How far a glue valve opens decides the size of the dot. This part sets it by hand, from 0.1 to 1 mm, by stopping the valve's piston.

All depths are below the top face of the valve's cap. With the valve shut, the piston's face is at 26 mm. The cap is threaded M8 x 0.75 down to 11 mm, and has a plain 6.5 mm bore from 12.7 mm to its end at 19 mm. Air at up to 6.5 bar lies below and must not leak out past you; we stock 4 x 1.5 mm O-rings. A lock nut 4 mm high and 13 mm across flats sits on the cap. The piston arrives at about 100 mm/s and then pushes with 100 N, all day. One per machine, 300 a year.

One turned piece can be knob, thread, seal carrier and stop. I use 303 stainless, blackened. The 0.75 mm pitch covers the whole 0.9 mm of adjustment in 1.2 turns, and 0.01 mm is about 5 degrees.

The stem is 6.4 mm, running in the 6.5 mm bore. Its end is the stop, at 25 mm depth for 1 mm of lift. The O-ring sits in a groove 4 mm across and 2 mm wide, centred 9 mm from that end. There it stays inside the plain bore over the whole adjustment, below the thread. The 1.25 mm gap squeezes it by about 17%.

The M8 thread starts 16 mm from the tip behind a chamfer, and ends in a 6.8 mm relief under the knob. The knob is 15 mm across and 8 mm high. Its underside stands 5 mm above the cap at full lift, so at the smallest lift it still clears the 4 mm nut by 0.1 mm.

The part in CadQuery (millimetres):

```python
"""Stroke screw. From its tip, which stops the piston; M8 x 0.75."""

import cadquery as cq

THREAD_NECK, RUN_OUT = {3: 2.3, 4: 3, 8: 6.8, 9: 7.9, 10: 8.6}, 1.5  # relief behind a turned thread
LEAD_IN = 0.4
STEM = 4
LIFT = 1
SEAL_D = 6.5
SEAL_W = 2
PISTON_Z = 60
PISTON_L = 15
KNOB_D = 15
KNOB_H = 8
KNOB_TOP = 114
STROKE_SCREW_Z = PISTON_Z + PISTON_L + LIFT

STROKE_L = KNOB_TOP - STROKE_SCREW_Z
STROKE_SEAL_Z, STROKE_THREAD_Z, STROKE_STEM = 9, 16, SEAL_D - 0.1

r, a, b, knob = STROKE_STEM / 2, STROKE_SEAL_Z - SEAL_W / 2, STROKE_SEAL_Z + SEAL_W / 2, STROKE_L - KNOB_H
piece = (
    cq.Workplane("XZ")
    .polyline([(0, 0), (r - LEAD_IN, 0), (r, LEAD_IN), (r, a), (STEM / 2, a), (STEM / 2, b), (r, b), (r, STROKE_THREAD_Z), (4, STROKE_THREAD_Z + 4 - r),
               (4, knob - RUN_OUT), (THREAD_NECK[8] / 2, knob - RUN_OUT), (THREAD_NECK[8] / 2, knob), (KNOB_D / 2, knob), (KNOB_D / 2, STROKE_L), (0, STROKE_L)])
    .close()
    .revolve(360, (0, 0, 0), (0, 1, 0))
)

result = piece
```
